The right wall of a quadcopter's camera cage takes hard knocks in a crash. Measure ahead of its rear lower screw and up from the bottom plate. M2 screws enter from below at 0 and 12.5 mm, reaching in 3.5 mm, and one from above at 2.9 behind, where the top plate lies 27.5 up, reaching in 3. All three stand 13.3 mm from the craft's centre line. The top plate is 2 mm thick, and its front edge is 0.4 ahead. The 20 mm wide camera has its upper screw 0.5 ahead and 22.4 up; the lower is 16 mm from it, 17 degrees forward of straight down, and must swing at least 5 degrees either way. Both sit in soft bushes with 3.4 mm necks, made for a 1.2 mm wall whose inner face is 11.4 from the centre line. Behind, a side cover meets the cheek on a line leaning 24 degrees, from 3.5 behind at the foot to 15.7 at the top. Its tongue, 15.6 to 17.1 out and 8.5 to 19 up, reaches 4.6 forward of that line. Needed: 2,000 a year.

Knocks and small threads call for a strong metal, so I mill the cheek from 7075-T6. At 2,000 a year that needs no tooling.

The body is 3.8 mm thick, which leaves at least 0.7 mm on each side of an M2 thread. The threads are 4.2 mm deep below and 3.7 above, 0.7 more than each screw uses, in blind holes. Between these lands a recess from outside brings the wall down to the 1.2 mm that the bushes need, and a window takes out more mass. The recess comes within 0.3 mm of the upper hole's blind end, but only beyond the screw's tip.

The upper camera hole is round. The lower is a slot with 3.6 mm between its end centres, square to the line of the screws. The camera can swing by 1.8 / 16, or 6.4 degrees, either way.

At the rear edge the cheek flares out to 18.5 mm from the centre line and forms a pocket 6 mm deep. The cover's tongue hooks in behind its 1.3 mm outer wall. Ahead of that wall the pocket is open right through the cheek, and scoops in air. Bevels of 0.7 mm take the sharpness off the nose.

The model, in FreeCAD:

```python
"""Right cheek. The nose points to -y, and the craft's right side is -x, with x = 0 on its centre line.
The rear lower screw is at y = -53, and the cheek stands on the bottom plate at z = 9."""

import math
import FreeCAD as App
import Part
from FreeCAD import Vector

FOOT_H = 9
ARM_T = 3.5
PLATE_T = 2
STANDOFF_L = 22
Z_ARM = FOOT_H
Z_MIDDLE = Z_ARM + ARM_T
Z_DECK = Z_MIDDLE + PLATE_T
Z_TOP = Z_DECK + STANDOFF_L
Z_PAD = Z_TOP + PLATE_T
M2 = 2
M2_CORE = 1.6
CHEEK_IN, CHEEK_OUT = 11.4, 15.2
CHEEK_X = (CHEEK_IN + CHEEK_OUT) / 2
CHEEK_FEET, NOSE_POST = [(CHEEK_X, -65.5), (CHEEK_X, -53)], (CHEEK_X, -50.1)
TOP_FRONT = -53.4
RAKE, RAKE_TOP = 24, -37.3  # the slanted joint between cheek and side panel
CHEEK_NOSE = [(-69.8, Z_ARM), (-74.3, 14), (-69.3, 34), (TOP_FRONT - 0.2, Z_PAD)]
CHEEK_BEVEL, CHEEK_WEB, CHEEK_STEP = 0.7, 12.6, 14.2
FLARE_X, FLARE_Z, FLARE_LAND = 18.5, (13.5, 31.7), 2.4
SCOOP_X, SCOOP_Z, SCOOP_DEPTH = 17.2, (16.3, 29.2), 6
RELIEF_X, RELIEF_Z, RELIEF_DEPTH = 15.6, (27.6, 30.4), 4  # inside, the scoop's roof is higher; only the left cheek, which this one mirrors, needs that, to clear a capacitor
CHEEK_RECESS = [(-66.2, 27.8, 0), (-65, 30.3, 1.2), (-51.1, 34.7, 2.4), (-51.1, 31.1, 0), (-46.8, 31.1, 1.2), (-46.4, 28.4, 2), (-51.7, 16.5, 2), (-56, 12.9, 2.4), (-68.5, 16.7, 1.2)]
CHIN_CREASE, CHIN_RUN, CHIN_FALL = [(-67.6, 7.8), (-58.4, 14.7)], (-14.2, 5.1), 0.7  # the outer face falls away toward the nose's lower corner
CHEEK_NOTCH = [(-76, 26), (-62, 28.6), (-62, 15), (-78, 20.7)]
CHEEK_WINDOW = [(-65.6, 24.2), (-64, 29), (-57, 31.6), (-57, 20.6)]
CAMERA_PIVOT = (-53.5, 31.4)
CAMERA_PITCH = 16
CAMERA_TILT = 17
CAMERA_SLOT = 3.6
DAMPER_NECK = 3.4
CHEEK_HOLES = [(NOSE_POST[1], Z_TOP, -1, 3.7), *((y, Z_ARM, 1, 4.2) for _, y in CHEEK_FEET)]  # y, z, up or down, length of thread
TAP_ROOM = 0.5  # drilled beyond the thread


def outline(x, corners, r=0):
    """A face at x through corners (y, z); each is rounded by its own radius, or by r."""
    points = [Vector(x, c[0], c[1]) for c in corners]
    arcs, ends = [], []
    for i, c in enumerate(corners):
        p = points[i]
        radius = c[2] if len(c) > 2 else r
        if not radius:
            arcs.append(None)
            ends.append((p, p))
            continue
        back = (points[i - 1] - p).normalize()
        ahead = (points[(i + 1) % len(points)] - p).normalize()
        half = back.getAngle(ahead) / 2
        start = p + back * (radius / math.tan(half))
        end = p + ahead * (radius / math.tan(half))
        middle = p + (back + ahead).normalize() * (radius / math.sin(half) - radius)
        arcs.append(Part.Arc(start, middle, end).toShape())
        ends.append((start, end))
    edges = []
    for i, arc in enumerate(arcs):
        if arc:
            edges.append(arc)
        edges.append(Part.LineSegment(ends[i][1], ends[(i + 1) % len(ends)][0]).toShape())
    return Part.Face(Part.Wire(edges))


def rake(z, ahead=0):
    """The place (y, z) on the slanted joint between cheek and panel, or ahead of it."""
    return (RAKE_TOP - (Z_TOP - z) * math.tan(math.radians(RAKE)) - ahead, z)


def polygon(*points):
    """A flat face through points."""
    return Part.Face(Part.makePolygon([*points, points[0]]))


CAMERA_LOWER = (CAMERA_PIVOT[0] - CAMERA_PITCH * math.sin(math.radians(CAMERA_TILT)), CAMERA_PIVOT[1] - CAMERA_PITCH * math.cos(math.radians(CAMERA_TILT)))
CHEEK_SIDE = [*CHEEK_NOSE, (CHEEK_NOSE[-1][0], Z_TOP), rake(Z_TOP), rake(Z_ARM)]
SCOOP = [rake(SCOOP_Z[0], -2), (*rake(SCOOP_Z[0], SCOOP_DEPTH), 1.1), (*rake(SCOOP_Z[1], SCOOP_DEPTH), 1.1), rake(SCOOP_Z[1], -2)]
RELIEF = [rake(RELIEF_Z[0], -2), rake(RELIEF_Z[0], RELIEF_DEPTH), (*rake(RELIEF_Z[1], RELIEF_DEPTH), 1.1), rake(RELIEF_Z[1], -2)]
FLARE_FOOT = FLARE_LAND + (FLARE_X - CHEEK_OUT) / math.cos(math.radians(RAKE)) * 0.75


def make_flare():
    """The air scoop at the cheek's rear edge, with its front, upper and lower slopes."""
    front = polygon(Vector(CHEEK_OUT, *rake(Z_ARM)), Vector(FLARE_X, *rake(Z_ARM)),
                    Vector(FLARE_X, *rake(Z_ARM, FLARE_LAND)), Vector(CHEEK_OUT, *rake(Z_ARM, FLARE_FOOT)))
    front = front.extrude(Vector(0, *rake(Z_TOP)) - Vector(0, *rake(Z_ARM)))
    slopes = polygon(Vector(CHEEK_OUT, -60, Z_ARM), Vector(FLARE_X, -60, FLARE_Z[0]),
                     Vector(FLARE_X, -60, FLARE_Z[1]), Vector(CHEEK_OUT, -60, Z_TOP))
    return front.common(slopes.extrude(Vector(0, 30, 0)))


def chin():
    a, b = (Vector(CHEEK_OUT, *p) for p in CHIN_CREASE)
    down = Vector(-CHIN_FALL, *CHIN_RUN)
    return polygon(a, b, b + down, a + down)


def camera_slot():
    tilt = math.radians(CAMERA_TILT)
    centre = Vector(0, *CAMERA_LOWER)
    along = Vector(0, math.cos(tilt), -math.sin(tilt))
    across = Vector(0, math.sin(tilt), math.cos(tilt)) * (DAMPER_NECK / 2)
    a, b = centre - along * (CAMERA_SLOT / 2), centre + along * (CAMERA_SLOT / 2)
    tip = along * (DAMPER_NECK / 2)
    return Part.Face(Part.Wire([
        Part.LineSegment(a + across, b + across).toShape(),
        Part.Arc(b + across, b + tip, b - across).toShape(),
        Part.LineSegment(b - across, a - across).toShape(),
        Part.Arc(a - across, a - tip, a + across).toShape(),
    ]))


def make_left_cheek():
    part = outline(CHEEK_IN, CHEEK_SIDE).extrude(Vector(CHEEK_OUT - CHEEK_IN, 0, 0))
    brow = [e for e in part.Edges if e.CenterOfMass.y < TOP_FRONT - 1 and e.CenterOfMass.z > Z_ARM + 1 and abs(e.CenterOfMass.x - CHEEK_X) > 1]
    part = part.makeChamfer(CHEEK_BEVEL, brow)
    part = part.cut(outline(CHEEK_WEB, CHEEK_RECESS).extrude(Vector(FLARE_X, 0, 0)))
    part = part.cut(outline(CHEEK_STEP, CHEEK_NOTCH).extrude(Vector(FLARE_X, 0, 0)))
    part = part.cut(chin().extrude(Vector(1, 0, 0)))
    part = part.fuse(make_flare()).removeSplitter()
    part = part.cut(outline(0, SCOOP).extrude(Vector(SCOOP_X, 0, 0)))
    part = part.cut(outline(0, RELIEF).extrude(Vector(RELIEF_X, 0, 0)))
    part = part.cut(outline(0, CHEEK_WINDOW, 1.1).extrude(Vector(CHEEK_OUT, 0, 0)))
    part = part.cut(Part.makeCylinder(DAMPER_NECK / 2, CHEEK_OUT, Vector(0, *CAMERA_PIVOT), Vector(1, 0, 0)))
    part = part.cut(camera_slot().extrude(Vector(CHEEK_OUT, 0, 0)))
    for y, z, way, length in CHEEK_HOLES:
        start, into = Vector(CHEEK_X, y, z), Vector(0, 0, way)
        part = part.cut(Part.makeCylinder(M2 / 2, length, start, into))
        part = part.cut(Part.makeCylinder(M2_CORE / 2, length + TAP_ROOM, start, into))
        part = part.cut(Part.makeCone(M2_CORE / 2, 0, 0.3 * M2_CORE, start + into * (length + TAP_ROOM), into))
    return part.removeSplitter()


result = make_left_cheek().mirror(Vector(0, 0, 0), Vector(1, 0, 0))
Part.show(result)
```
